1,120,000 a year: sheets for a servo motor's stator, 56 to a stack 28 mm long. Sizes are from the axis, and angles from the first tooth.
- The stack is shrunk into an aluminium housing with a bore of 49.00 mm, and must stay tight at 90 °C under 0.9 N m.
- A 2 mm pin in the housing, at 180°, reaches inward to 23.75 mm.
- The rotor inside is 25 mm across, with eight poles, and turns at 3,000 rpm. The gap should be about 0.5 mm.
- Twelve teeth each carry a coil of fourteen turns of 0.8 mm wire over a 0.2 mm liner. A needle 1.6 mm wide lays it from the bore.
- Plastic caps on both ends have 1.3 mm pegs at ±60°, 22.8 mm from the axis.
- The sheets must be joined before winding, with nothing standing out into the housing's seat.

The field alternates at 3,000 / 60 × 4 = 200 Hz, so the stack must be of thin, insulated sheet. M400-50A of 0.5 mm is a common grade and makes up 28 mm with 56 blanks. At over a million a year a progressive die is the obvious process.

The bore is 26 mm for the 0.5 mm gap. The rim is 49.09 mm, which leaves about 0.05 mm of grip at 90 °C at nominal sizes. The teeth are 3.2 mm wide with parallel sides, so the coils lie straight. Slot mouths of 2.1 mm pass the needle with 0.5 mm to spare. The slots end at 21.7 mm, with 2.8 mm of iron behind them.

A keyway 2.2 mm wide takes the housing's pin. Three grooves of 1.5 mm hold the laser seams below the rim, and are too narrow to take the pin by mistake. Two 1.5 mm holes fit the stacking fixture's pins and later the caps' pegs.

The model, in build123d:

```python
"""Stator lamination. Its two holes clock it on the stacking fixture's pins, and later take the insulators' pegs, one way only."""

import math
from build123d import *

SHRINK_FIT = 0.09
DOWEL_D = 2
STATOR_SEAT_D = 49
SLOTS = 12
SHEET_T = 0.5
SLOT_ANGLE = 360 / SLOTS
STATOR_D, STATOR_BORE = STATOR_SEAT_D + SHRINK_FIT, 26
NEEDLE_W = 1.6  # the winder's needle
TOOTH_W, SLOT_MOUTH, SLOT_R = 3.2, NEEDLE_W + 0.5, 0.65
SHOE_TIP, SHOE_BACK, SLOT_FLOOR = 13.7, 14.3, 21.7  # from the axis
STACK_HOLE_D, STACK_HOLE_AT = 1.5, 22.8
STACK_KEYWAY_W, STACK_KEYWAY_AT = DOWEL_D + 0.2, 23.5
SEAM_W, SEAM_AT, SEAMS = 1.5, 24, 3  # grooves that keep the stack's laser seams under its seat


def four(x, y):
    return [(x, y), (-x, y), (-x, -y), (x, -y)]


def slope(angle):
    return math.tan(math.radians(angle))


def turned(x, y, angle):
    c, s = math.cos(math.radians(angle)), math.sin(math.radians(angle))
    return x * c - y * s, x * s + y * c


STACK_HOLES = [turned(STACK_HOLE_AT, 0, tooth * SLOT_ANGLE) for tooth in (2, -2)]


def slot_half(x):
    """Half the width of a slot between two parallel-sided teeth, x from the axis."""
    return x * slope(SLOT_ANGLE / 2) - TOOTH_W / 2 / math.cos(math.radians(SLOT_ANGLE / 2))


def slot_corners():
    """Corners (x, y, radius) of the slot that lies along x."""
    side = [(STATOR_BORE / 2 - 1, SLOT_MOUTH / 2, 0.3), (SHOE_TIP, SLOT_MOUTH / 2, 0.3),
            (SHOE_BACK, slot_half(SHOE_BACK), SLOT_R), (SLOT_FLOOR, slot_half(SLOT_FLOOR), SLOT_R)]
    return [(x, -y, r) for x, y, r in side] + side[::-1]


def rounded(corners):
    """A sketch from corners (x, y, radius)."""
    with BuildSketch() as outline:
        Polygon(*[(x, y) for x, y, _ in corners], align=None)
        for x, y, r in corners:
            if r:
                fillet(outline.vertices().sort_by_distance((x, y, 0))[0], r)
    return outline.sketch


def rim_notches():
    """Corners (x, y, radius) of the keyway behind the tooth at 180°, and of the seams' grooves, which are too narrow for the housing's pin."""
    notches = [(STACK_KEYWAY_W, STACK_KEYWAY_AT, 180), *((SEAM_W, SEAM_AT, k * 360 / SEAMS) for k in range(SEAMS))]
    beyond = STATOR_D / 2 + SHEET_T
    return [[(*turned((floor + beyond) / 2 + x, y, angle), 0.3) for x, y in four((beyond - floor) / 2, width / 2)] for width, floor, angle in notches]


with BuildPart() as lamination:
    with BuildSketch():
        Circle(STATOR_D / 2)
        Circle(STATOR_BORE / 2, mode=Mode.SUBTRACT)
        with PolarLocations(0, SLOTS, SLOT_ANGLE / 2):
            add(rounded(slot_corners()), mode=Mode.SUBTRACT)
        with Locations(*STACK_HOLES):
            Circle(STACK_HOLE_D / 2, mode=Mode.SUBTRACT)
        for notch in rim_notches():
            add(rounded(notch), mode=Mode.SUBTRACT)
    extrude(amount=SHEET_T)

result = lamination.part
```
